Please design the cooler for a power module that loses 190 W. Its seat may reach 90 °C in 40 °C air; a fan draws about 60 m³/h lengthwise past it. Limit: 1.1 kg. Volume: 40,000 a year.

The datum is the middle of the module's base, x across, y toward the fan.
- Module: 45 x 107.5 mm, two M5 screws at y ±46.5 reaching 8.9 deep, seat flat within 0.05.
- In the seat's plane, M4 screws reach up to 6.7 deep: housing at x -40 and 33, y -50 and 61; earth bar at (0, -78); earth strap at (-40, -20).
- A steel back plate lies 67.4 behind the seat. The sink carries and earths it through M3 screws at x -50 and 43, y -84 and 40.5.
- Room: x from -55, y -101 to 75. At y -92 a baffle of the housing reaches in to x -46.9 at the seat and to x -48 at its free end, 62.4 behind the seat. Live capacitor cans start at x 48.5 and end 58.4 behind the seat, with their end edges rounded 1.5; keep 5.5 of air to them.

From 40 to 90 °C at 190 W allows 50 / 190 = 0.26 K/W. Eleven fins, 54 mm deep and 165 long, give 11 × 2 × 0.054 × 0.165 = 0.196 m². I estimate 0.22 K/W, so 82 °C at the seat, still to be tested.

The section is constant along the air's way, so I extrude it in 6063-T6, saw it, and face the seat for flatness. Fins taper from 1.9 to 1.3 mm at 7 mm pitch, which leaves 5.1 mm of air at the root.

The fin pattern sits 3.5 mm off the module's centreline. That puts both M5 holes between fins, where they can run through the 12 mm base. The M4 holes at the sides lie over fins, so all six M4 are blind: 8 mm of thread, drilled 9.5.

Two 2.5 mm side legs close the air channel and end in feet for the back plate. The side stands 9.1 mm off the cans, the foot 5.9. The other side stands at x -46.4, which leaves 0.5 mm of play to the housing's baffle at the seat; at x -47 it would foul the baffle by 0.1 mm. This narrows the outermost air channels to 4.45 mm at the root. Mass: about 2,320 mm² × 165 mm × 2.7 g/cm³ = 1.0 kg.

The part in FreeCAD (millimetres):

```python
"""Heat sink, fins down; the brief's datum lies at x -14, y 116, z 71.4."""

import math
import FreeCAD as App
import Part
from FreeCAD import Vector


def span(middle, size):
    return (middle - size / 2, middle + size / 2)


def row(middle, pitch, count):
    return [middle + pitch * (k - (count - 1) / 2) for k in range(count)]


DUCT_X = -14
SINK_X, SINK_Y, SINK_TOP, SINK_BASE, SINK_HALF, SINK_LEG, SINK_FOOT = -17.5, (18, 183), 71.4, 12, 42.9, 2.5, (6.6, 4.5)  # the side clears the housing's baffle by 0.5
FIN_ROOT, FIN_TIP, FIN_HEIGHT, FIN_COUNT, FIN_PITCH = 1.9, 1.3, 54, 11, 7
SINK_SCREWS = [(x, y) for x in span(SINK_X, 73) for y in (66, 177)]
SINK_THREAD, SINK_DRILL = (4, 8), (3.3, 9.5)  # blind, as they lie over fins
PLATE_Z = (2.8, 4)
PLATE_SCREWS = [(x, y) for x in span(SINK_X, 93) for y in (32, 156.5)]
BOND_AT = (DUCT_X, 38)
STRAP_Y = 96
STRAP_FOOT_AT = (SINK_SCREWS[0][0], STRAP_Y)
MODULE_AT = (DUCT_X, 116)
MODULE_HOLES = 93
MODULE_SCREWS = [(MODULE_AT[0], MODULE_AT[1] + side * MODULE_HOLES / 2) for side in (-1, 1)]


def discs(diameter, places, start, end):
    """Upright cylinders between two heights."""
    return [Part.makeCylinder(diameter / 2, abs(end - start), Vector(x, y, min(start, end))) for x, y in places]


def outline(corners):
    """A polygon; a third number rounds that corner."""
    points = [Vector(corner[0], SINK_Y[0], corner[1]) for corner in corners]
    arcs, ends = [], []
    for k, corner in enumerate(corners):
        point = points[k]
        if len(corner) < 3:
            arcs.append(None)
            ends.append((point, point))
            continue
        radius = corner[2]
        before = (points[k - 1] - point).normalize()
        after = (points[(k + 1) % len(points)] - point).normalize()
        angle = before.getAngle(after) / 2
        reach = radius / math.tan(angle)
        start, end = point + before * reach, point + after * reach
        middle = point + (before + after).normalize() * (radius / math.sin(angle) - radius)
        arcs.append(Part.Arc(start, middle, end).toShape())
        ends.append((start, end))
    edges = []
    for k, arc in enumerate(arcs):
        edges.append(Part.LineSegment(ends[k - 1][1], ends[k][0]).toShape())
        if arc:
            edges.append(arc)
    return Part.Face(Part.Wire(edges))


def symmetric(half, about=0):
    """The outline whose right half is given."""
    return outline([(about + u, *rest) for u, *rest in half] + [(about - u, *rest) for u, *rest in reversed(half)])


def sink_section():
    """The extrusion: a base, tapered fins and two legs with feet."""
    root, sole, toe = SINK_TOP - SINK_BASE, PLATE_Z[1], SINK_HALF + SINK_FOOT[0]
    fin = [(-FIN_ROOT / 2, root, 1), (-FIN_TIP / 2, root - FIN_HEIGHT, 0.5), (FIN_TIP / 2, root - FIN_HEIGHT, 0.5), (FIN_ROOT / 2, root, 1)]
    half = [(middle + x, *rest) for middle in row(0, FIN_PITCH, FIN_COUNT) for x, *rest in fin if middle + x > 0]
    half += [(SINK_HALF - SINK_LEG, root, 2), (SINK_HALF - SINK_LEG, sole, 0.6), (toe, sole, 0.6), (toe, sole + SINK_FOOT[1], 0.6),
             (SINK_HALF, sole + SINK_FOOT[1], 1), (SINK_HALF, SINK_TOP)]
    return symmetric(half, SINK_X)


root, sole = SINK_TOP - SINK_BASE, PLATE_Z[1]
part = sink_section().extrude(Vector(0, SINK_Y[1] - SINK_Y[0], 0))
part = part.cut(discs(5, MODULE_SCREWS, SINK_TOP, root - 2))  # through, between two fins
for diameter, depth in (SINK_THREAD, SINK_DRILL):
    part = part.cut(discs(diameter, [*SINK_SCREWS, BOND_AT, STRAP_FOOT_AT], SINK_TOP, SINK_TOP - depth))
part = part.cut(discs(3, PLATE_SCREWS, sole, sole + SINK_FOOT[1]))

result = part.removeSplitter()
Part.show(result)
```
